A live axle for the driven wheel of a field robot. The wheel runs between two frame plates.

- Datum: the wheel's middle plane, outboard positive, mm.
- Inboard: flange bearing, bore 35, inner ring from -116.5 to -159.4.
- Wheel hub: bore 35, key 10 x 8, from -4 to 60.
- Two loose sleeves, bore 36, fill the row from -116.5 to -4 and from 60 to 84.
- Outboard: ball bearing 35 x 72 x 27, from 84 to 111, a tight fit on the axle.
- Sprocket hub: bore 35, key 10 x 8, from 111 to 150; the chain runs at 138.
- A washer with an M12 screw at each end clamps the whole row together.
- The axle must draw out on the sprocket side while the wheel and its hub stay between the plates.
- Torque 300 Nm, peak 400. Chain pull 5.1 kN at peak; wheel load about 1.7 kN.
- Mud. 10 a year.

Drawing the axle out past the wheel hub decides the shape. No shoulder may stand in the way, so it is a plain 34.96 mm bar, and the keyway runs right through so that it slides along the hub's key. The same cut holds the sprocket's key. Only the outboard bearing's seat is larger, 35.01 mm over 27 mm.

The hardest-worked section is at that bearing. The chain pulls 40 mm outside its middle: 5.1 kN x 40 mm = 205 Nm, with 400 Nm of torque. Counting only the 30 mm of round bar under the 5 mm keyway, that gives about 77 MPa in bending and 75 MPa in torsion. 42CrMo4 leaves a good margin for the keyway's sharp corners and for bending that reverses every turn.

At 307 mm long, the axle ends 1 mm and 1.4 mm short of the row of parts, so the washers press on that row and not on the axle. The M12 threads, 26 mm deep, also serve to pull it in and out. It is turned, milled, then ground for the bearings.

CAD program (CadQuery, mm):

```python
"""Drive axle. The keyway runs right through, so that the axle can be drawn out past the hub's key; the wheel, let down, then drops out between the plates.

z runs outboard from the axle's inboard end, which lies 158 mm inboard of the wheel's middle plane.
"""

import cadquery as cq

PITCH = {3: 0.5, 4: 0.7, 5: 0.8, 6: 1, 8: 1.25, 10: 1.5, 12: 1.75, 14: 2, 16: 2, 20: 1.5, 22: 1.5, 25: 1.5, 28: 1.5, 40: 1.5}
EDGE = 0.5  # lead-in on turned ends and bores
SIDE_WIDTH = 230
SIDE_T = 4
INSIDE = SIDE_WIDTH / 2 - SIDE_T
AXLE_D = 34.96
AXLE_FROM = -158
AXLE_TO = 149
AXLE_THREAD = 26
KEY = (36, 10, 8)
KEY_FLOOR = 12.5
AXLE_BEARING_WIDTH = 27
AXLE_BEARING_U, AXLE_SEAT_D = INSIDE - AXLE_BEARING_WIDTH, 35.01  # k5 on the axle and H7 in the housing


def tapped_hole(thread, depth):
    """A blind thread down from z = 0: four pitches of core hole under it, and the drill's point."""
    core, floor = (thread - PITCH[thread]) / 2, depth + 4 * PITCH[thread]
    return (
        cq.Workplane("XZ")
        .polyline([(0, 0), (thread / 2, 0), (thread / 2, -depth), (core, -depth), (core, -floor), (0, -floor - 0.6 * core)])
        .close()
        .revolve(360, (0, 0, 0), (0, 1, 0))
    )


def tapped_rod(diameter, length, thread, depth):
    hole = tapped_hole(thread, depth)
    return (
        cq.Workplane("XY")
        .circle(diameter / 2)
        .extrude(length)
        .faces("<Z or >Z")
        .edges()
        .chamfer(EDGE)
        .cut(hole.translate((0, 0, length)))
        .cut(hole.rotate((0, 0, 0), (1, 0, 0), 180))
    )


seat = (
    cq.Workplane("XY", origin=(0, 0, AXLE_BEARING_U - AXLE_FROM))
    .circle(AXLE_SEAT_D / 2)
    .extrude(AXLE_BEARING_WIDTH)
)
keyway = (
    cq.Workplane("XY", origin=(KEY_FLOOR + KEY[2] / 2, 0, 0))
    .rect(KEY[2], KEY[1])
    .extrude(AXLE_TO - AXLE_FROM)
)
axle = tapped_rod(AXLE_D, AXLE_TO - AXLE_FROM, 12, AXLE_THREAD).union(seat).cut(keyway)

result = axle
```
